In each leg of a walking toy, a rod takes the crank's motion to the knee. Measure along it from the crank pivot, and upward from its back face.

- At 0 it turns full circle on a 4 mm peg. Between the crank's face and the peg's 8 mm collar there are 4 mm.
- At 18.5 mm it carries a rocker, and at 39 mm the leg. Both have eyes 3 mm thick that run from 3.7 to 6.7 mm up. Their 3.5 mm holes have two opposite notches, 1.7 mm wide, out to 2.8 mm radius.
- In walking, the notches stand 40 to 85° from the rod at the rocker and 25 to 80° at the leg.

A child joins these by hand, without loose fasteners. If the motor stalls on one leg, the crank pushes with 15 N across the rod. 1.6 million a year, from a mould without slides.

With no loose fasteners allowed, the rod carries its own pins. Each has two lugs that pass the notches and then hold once the links are turned. I point the lugs along the rod, since the notches never come nearer than 25° to that line in walking.

A 7.6 mm shoulder lifts each pin to 3.5 mm, and the lugs' undersides are at 6.9 mm. The 3 mm eyes therefore have 0.4 mm of play. At the crank the eye is 3.6 mm thick, with the same play.

The bar is 6.6 by 2.4 mm, in ABS. Beside the elbow, 15 N at 16.2 mm makes 243 N mm, or about 15 MPa, well under the yield point.

The back is flat and serves as the mould's parting face. Two windows through the rod under each pin admit blades that form the lugs' undersides, so no slide is needed. They lie near the middle of the width, where bending hardly stresses the rod.

CAD program (CadQuery, mm):

```python
"""Rod."""

import math
import cadquery as cq

PLAY = 0.2  # running play of moulded pivots
DRAFT = 0.7
LINK_DRAFT = 1.5
SHUT_OFF = 3  # taper of the faces where steel shuts on steel
ROD_ELBOW = 18.5
ROD_KNEE = 39
SEAT_1 = 5.8  # the crank's face, on which the rod runs, counted from the crank's mid-plane
SEAT_2 = 9.5  # top of the rod's shoulders, on which rocker and leg run, from the same plane
LINK_T = 2.4
LEG_T = 3
PEG_EYE_T = 3.6
PIVOT_HOLE = 3.5
LUG_R, LUG_W, LUG_T = 2.6, 1.4, 1.4
EYE_D, SHOULDER_D = 8, 7.6
PEG_D = 4
ROD_W = 6.6
PEG_EYE_D, PEG_BOSS_D = 8.8, 7.4
LAYER_1 = SEAT_1 + PLAY
SHOULDER_H = SEAT_2 - LAYER_1
LUG_Z = SHOULDER_H + LEG_T + 2 * PLAY
PEG_HOLE = PEG_D + PLAY


def slope(degrees):
    return math.tan(math.radians(degrees))


def turned(*points):
    """A solid of revolution about Z through (radius, z) points."""
    return cq.Workplane("XZ").polyline(points).close().revolve(360, (0, 0, 0), (0, 1, 0))


def boss(d, root, tip):
    """A drafted round boss along Z, d across at its root."""
    return turned((0, root), (d / 2, root), (d / 2 - abs(tip - root) * slope(DRAFT), tip), (0, tip))


def wedge(root, tip):
    """A block between two level rectangles, each (x0, x1, y0, y1, z)."""
    wires = [
        cq.Workplane("XY", origin=((x0 + x1) / 2, (y0 + y1) / 2, z)).rect(abs(x1 - x0), abs(y1 - y0)).val()
        for x0, x1, y0, y1, z in (root, tip)
    ]
    return cq.Workplane(obj=cq.Solid.makeLoft(wires, True))


def bayonet(root, lugs):
    """A pivot pin with two lugs along X, whose undersides lie at z = lugs."""
    y = LUG_W / 2
    x = math.sqrt(LUG_R**2 - y**2)
    bar = (
        cq.Workplane("XY", origin=(0, 0, lugs))
        .moveTo(x, -y)
        .threePointArc((LUG_R, 0), (x, y))
        .lineTo(-x, y)
        .threePointArc((-LUG_R, 0), (-x, -y))
        .close()
        .extrude(LUG_T)
    )
    return boss(PIVOT_HOLE - PLAY + 0.04, root, lugs + LUG_T).union(bar)


def lug_windows(back, lugs):
    """The two windows through which the mould reaches the undersides of the lugs"""
    flat, side, grow = PIVOT_HOLE / 2 - 0.25, LUG_W / 2 + 0.05, (lugs - back) * slope(SHUT_OFF)
    root = flat - (lugs - back) * slope(DRAFT)
    return [
        wedge(
            (s * root, s * (LUG_R + 0.05 + grow), -side - grow, side + grow, back),
            (s * flat, s * (LUG_R + 0.05), -side, side, lugs),
        )
        for s in (1, -1)
    ]


def make_rod():
    """Crank eye at the origin; elbow and knee pins on +X."""
    outline = (
        cq.Sketch()
        .push([(ROD_KNEE / 2, 0)])
        .rect(ROD_KNEE, ROD_W)
        .push([(0, 0)])
        .circle(PEG_EYE_D / 2)
        .push([(ROD_ELBOW, 0), (ROD_KNEE, 0)])
        .circle(EYE_D / 2)
        .reset()
        .clean()
    )
    rod = (
        cq.Workplane("XY")
        .placeSketch(outline)
        .extrude(LINK_T, taper=LINK_DRAFT)
        .union(boss(PEG_BOSS_D, LINK_T, PEG_EYE_T))
        .cut(boss(PEG_HOLE + 0.05, PEG_EYE_T, 0))
    )
    for x in (ROD_ELBOW, ROD_KNEE):
        rod = rod.union(boss(SHOULDER_D, LINK_T, SHOULDER_H).translate((x, 0, 0)))
        rod = rod.union(bayonet(SHOULDER_H, LUG_Z).translate((x, 0, 0)))
        for window in lug_windows(0, LUG_Z):
            rod = rod.cut(window.translate((x, 0, 0)))
    return rod


result = make_rod()
```
